This cover closes the lower front of an indoor robot vehicle, carries two distance sensors and a light strip, and must leave a scanner's view free at 195 mm above the floor; 100 are needed a year. Measured from the centreline, the front plane and the floor, with left and right as seen from in front, it rests on two 13 mm standoffs with M5 threads, 110 mm to each side, 55 mm behind the front and 186 mm up, under screw heads 4 mm high with their washers, while the M22 sensors sit 45 mm to each side at 120 mm height, backed by a steel plate. The light strip, 300 × 8 mm and 16 mm high, lies on top with its middle 26 mm to the left and its back 72 mm behind the front; a 94 mm scanner head stands 233 mm to the right and 52 mm back and looks across the cover no farther back than its own middle, and a corner bumper's edge runs from 230 mm left, 11 mm back, to 194 mm left, 68 mm back.

The scan plane settles the thickness. From the standoffs at 186 mm to 195 mm there are 9 mm, and the screw heads take 4, so the sheet may be 5 mm at most. I take 4 mm ABS, which puts the top at 190 mm and the heads about 1 mm under the plane. The light strip rises through the plane to 206 mm, but its front edge lies 64 mm back, 12 mm behind the scanner's view.

One sheet, cut flat and hot bent once at 5 mm inner radius, gives both the face and the ledge without a forming tool. The ledge is 75 mm deep, enough for the strip's back edge at 72 mm. Its ends are cut at a slant: one follows the bumper 2 to 3 mm away, the other stays well clear of the scanner.

The screw holes are slots, 8 × 5.8 mm along the width. Between screws 220 mm apart, ABS grows about 0.5 mm over 30 K. The sensor holes are 22.3 mm. The face reaches down to 80 mm in the middle and rises to 162 mm toward both ends.

The part in CadQuery (millimetres):

```python
"""End skirt."""

import math
import cadquery as cq

DECK_Z = 155
CHASSIS_T = 5
DECK_TOP = DECK_Z + CHASSIS_T
SKIRT_T, SKIRT_R, SKIRT_LIP, SKIRT_Z, ARCH_R = 4, 5, 162, 80, 56
SKIRT_POST = 26
SKIRT_TOP = DECK_TOP + SKIRT_POST + SKIRT_T
END_SKIRT = dict(start=-228, end=184, belly=85, arch=100, ledge=75, mitres=(41, 30), screws=(-110, 110), inset=55, ports=(-45, 45))
PANEL_HOLE = 22.3
PORT_Z = 120


def outline(points):
    """A sketch whose corners (u, v, r) are rounded by r."""
    corners = [p[:2] for p in points]
    s = cq.Sketch().polygon(corners + corners[:1])
    for u, v, r in (p for p in points if len(p) == 3):
        s = s.reset().vertices(cq.selectors.NearestToPointSelector((u, v, 0))).fillet(r)
    return s.reset()


def skirt_face(start, end, belly, arch, ports):
    """The upright face, from its lower edge, which rises toward both ends, to the start of the bend."""
    top = SKIRT_TOP - SKIRT_T - SKIRT_R
    profile = outline([(start, top), (start, SKIRT_LIP, 4), (-arch, SKIRT_LIP, ARCH_R), (-belly, SKIRT_Z, 5), (belly, SKIRT_Z, 5), (arch, SKIRT_LIP, ARCH_R), (end, SKIRT_LIP, 4), (end, top)])
    return (
        cq.Workplane("XZ")
        .placeSketch(profile)
        .extrude(-SKIRT_T)
        .pushPoints([(x, PORT_Z) for x in ports])
        .circle(PANEL_HOLE / 2)
        .cutThruAll()
    )


def skirt_bend(start, end):
    """The quarter bend between the face and the ledge."""
    bend = SKIRT_T + SKIRT_R
    z = SKIRT_TOP - bend
    c = math.sqrt(0.5)
    return (
        cq.Workplane("YZ", origin=(start, 0, 0))
        .moveTo(0, z)
        .threePointArc((bend - bend * c, z + bend * c), (bend, SKIRT_TOP))
        .lineTo(bend, SKIRT_TOP - SKIRT_T)
        .threePointArc((bend - SKIRT_R * c, z + SKIRT_R * c), (SKIRT_T, z))
        .close()
        .extrude(end - start)
    )


def skirt_ledge(start, end, ledge, mitres, screws, inset):
    """The ledge under the scanner's view; y runs inward from the face."""
    y = SKIRT_T + SKIRT_R
    profile = outline([(start, y), (end, y), (end - mitres[1], ledge, 5), (start + mitres[0], ledge, 5)])
    return (
        cq.Workplane("XY", origin=(0, 0, SKIRT_TOP - SKIRT_T))
        .placeSketch(profile)
        .extrude(SKIRT_T)
        .pushPoints([(x, inset) for x in screws])
        .slot2D(8, 5.8)
        .cutThruAll()
    )


k = END_SKIRT

face = skirt_face(k["start"], k["end"], k["belly"], k["arch"], k["ports"])
bend = skirt_bend(k["start"], k["end"])
ledge = skirt_ledge(k["start"], k["end"], k["ledge"], k["mitres"], k["screws"], k["inset"])

result = face.union(bend).union(ledge)
```
